This case hangs the left wheel's swinging arm under a chassis. Datum: floor under the unit's centre, x ahead, y left, z up; dimensions in mm.

Chassis: underside z 58; posts for 2.9 mm screws at (91.5, 116) and (−32, 100), lower faces z 46; a third post, 7.5 square at (82, 111), comes down to z 50. Arm: a 32 mm sleeve along y, from 93 to 126.5, axis at x 60, z 36, swinging 26°. Its wheel, 72 in diameter, stands at x 0, from y 109.5 to 125.5. A cap closes it from below at z 36, with 2.9 mm screws at (83, 121), (83, 104) and (36.5, 96.5).

The sleeve's spring lug, 3 thick at y 103.5, reaches 22 from the axis. A 5.5 mm spring pulls it rearward with 18 N from (64, 54.8) to an anchor 84 behind. A finger at y 94 to 98, reaching 21, works a microswitch centred at x 82.2, z 52.7, mounted against y 99, holes 6.5 apart.

The wheel adds 85 N vertically and 33 N fore and aft. Eight a year.

The arm is laid in from below, so the case is the upper half of its bearing: a 32.3 mm bore, open at z 36. That gives the sleeve 0.3 mm of play.

The spring needs its anchor far behind the bearing. A tail, 5 mm thick and 15 high, runs back to an eye at x −20, so the 18 N pull is carried within the case. While the wheel stands on the floor, only the pull's moment about the arm's axis reaches the chassis: 18 × 18.8 = 338 N mm, or under 3 N at each ear. A channel 6.5 mm wide lets lug and spring pass through the body.

Ears 3 mm thick sit at the two chassis posts, one ahead of the bearing and one at the tail. Being over 120 mm apart, they resist the wheel's push well. A 6 mm wall at y 99 takes the microswitch's screws, with room beside it for the finger.

Channel, tail and half bore would need several set-ups to mill. Sintered PA12 gives them in one piece.

The part in build123d (millimetres):

```python
"""Left module case."""

import math
from build123d import *

CUT = Mode.SUBTRACT
CLEAR = {2.2: 2.5, 2.5: 2.7, 2.9: 3.2, 3: 3.4, 4: 4.5, 5: 5.5}  # clearance holes
PILOT = {2: 1.6, 2.2: 1.9, 2.9: 2.4}  # for thread-forming screws
CHASSIS_UNDER = 58
WHEEL_D = 72
WHEEL_W = 16
TRACK = 235
PINION_TEETH = 12
GEAR_TEETH = 48
FIRST_MODULE, MODULE = 0.6, 0.7
FIRST_X = -FIRST_MODULE * (PINION_TEETH + GEAR_TEETH) / 2  # gear shafts and axle: x in the arm, from its pivot
SECOND_X = FIRST_X - MODULE * (PINION_TEETH + GEAR_TEETH) / 2
AXLE_X = SECOND_X - MODULE * (PINION_TEETH + GEAR_TEETH) / 2
PIVOT_X = -AXLE_X
PIVOT_Z = WHEEL_D / 2
ARM_Y = TRACK / 2 + WHEEL_W / 2 + 1
SLEEVE_D = 32
SLEEVE_L = 33.5
PIVOT_PLAY = 0.3
LUG_R, LUG_LEAN, LUG_Y, LUG_T, EYE_D = 19.3, 13, 103.5, 3, 2
CASE_X, CASE_Y = (40.5, 87), (ARM_Y - SLEEVE_L, ARM_Y - 0.5)
CAP_SCREWS = [(83, 121), (83, 104), (36.5, 96.5)]
MODULE_SCREWS, MODULE_EAR_Z = [(91.5, 116), (-32, 100)], (43, 46)
ANCHOR_X, SPRING_D = -20, 5.5
SPRING_Z = PIVOT_Z + LUG_R * math.cos(math.radians(LUG_LEAN))
DROP_SWITCH_AT, SWITCH_WALL_Y = (82.2, 52.7), 99
SWITCH_PITCH = 6.5
SWITCH_WALL = 6


def about(middle, size):
    return middle - size / 2, middle + size / 2


def block(x, y, z, mode=Mode.ADD):
    """A box between the spans x, y and z."""
    with Locations((sum(x) / 2, sum(y) / 2, sum(z) / 2)):
        Box(abs(x[1] - x[0]), abs(y[1] - y[0]), abs(z[1] - z[0]), mode=mode)


def posts(points, d, z, mode=Mode.ADD):
    """Upright bosses, or holes, over the span z."""
    with Locations(*[(x, y, sum(z) / 2) for x, y in points]):
        Cylinder(d / 2, abs(z[1] - z[0]), mode=mode)


PIVOT = Plane((PIVOT_X, 0, PIVOT_Z), (1, 0, 0), (0, -1, 0))  # x forward, y up

with BuildPart() as case:
    with BuildSketch(Plane.XZ.offset(-CASE_Y[1])):
        Polygon((CASE_X[0], PIVOT_Z), (CASE_X[1], PIVOT_Z), (CASE_X[1], MODULE_EAR_Z[1]), (77.5, MODULE_EAR_Z[1]), (72, CHASSIS_UNDER), (48, CHASSIS_UNDER), (CASE_X[0], 49), align=None)
    extrude(amount=CASE_Y[1] - CASE_Y[0])
    block((ANCHOR_X - 8, 50), (CASE_Y[0], CASE_Y[0] + 5), (MODULE_EAR_Z[0], CHASSIS_UNDER))  # tail
    block((ANCHOR_X - 8, ANCHOR_X - 4), (CASE_Y[0], LUG_Y + LUG_T / 2), (SPRING_Z - 4, CHASSIS_UNDER))
    block((ANCHOR_X - 4, ANCHOR_X + 3), about(LUG_Y, LUG_T), (SPRING_Z - 4, CHASSIS_UNDER))  # the spring's hook goes through this eye
    with Locations(Plane((ANCHOR_X, LUG_Y, SPRING_Z), z_dir=(0, 1, 0))):
        Cylinder(EYE_D / 2, LUG_T, mode=CUT)
    posts(CAP_SCREWS[2:], 7, (PIVOT_Z, MODULE_EAR_Z[1]))
    block((CAP_SCREWS[2][0], CASE_X[0]), about(CAP_SCREWS[2][1], 7), (PIVOT_Z, MODULE_EAR_Z[1]))
    posts(MODULE_SCREWS, 10, MODULE_EAR_Z)
    block((CASE_X[1] - 1, MODULE_SCREWS[0][0]), about(MODULE_SCREWS[0][1], 10), MODULE_EAR_Z)
    block((MODULE_SCREWS[1][0], ANCHOR_X), (CASE_Y[0], MODULE_SCREWS[1][1] + 5), MODULE_EAR_Z)
    block((CASE_X[0], 69), about(LUG_Y, SPRING_D + 1), (48, CHASSIS_UNDER), CUT)  # channel for lug and spring
    block((72, 90), (SWITCH_WALL_Y, SWITCH_WALL_Y + SWITCH_WALL), (MODULE_EAR_Z[0], CHASSIS_UNDER))
    block((73.5, 90), (CASE_Y[0], SWITCH_WALL_Y), (PIVOT_Z, CHASSIS_UNDER), CUT)  # room for switch and finger
    with Locations(*[Plane((x, SWITCH_WALL_Y, DROP_SWITCH_AT[1]), z_dir=(0, 1, 0)) for x in about(DROP_SWITCH_AT[0], SWITCH_PITCH)]):
        Cylinder(PILOT[2] / 2, SWITCH_WALL, align=(Align.CENTER, Align.CENTER, Align.MIN), mode=CUT)
    with Locations(PIVOT.offset(-sum(CASE_Y) / 2)):
        Cylinder((SLEEVE_D + PIVOT_PLAY) / 2, 40, mode=CUT)
    posts(MODULE_SCREWS, CLEAR[2.9], MODULE_EAR_Z, CUT)
    posts(CAP_SCREWS, PILOT[2.9], (PIVOT_Z, MODULE_EAR_Z[1]), CUT)

result = case.part
```
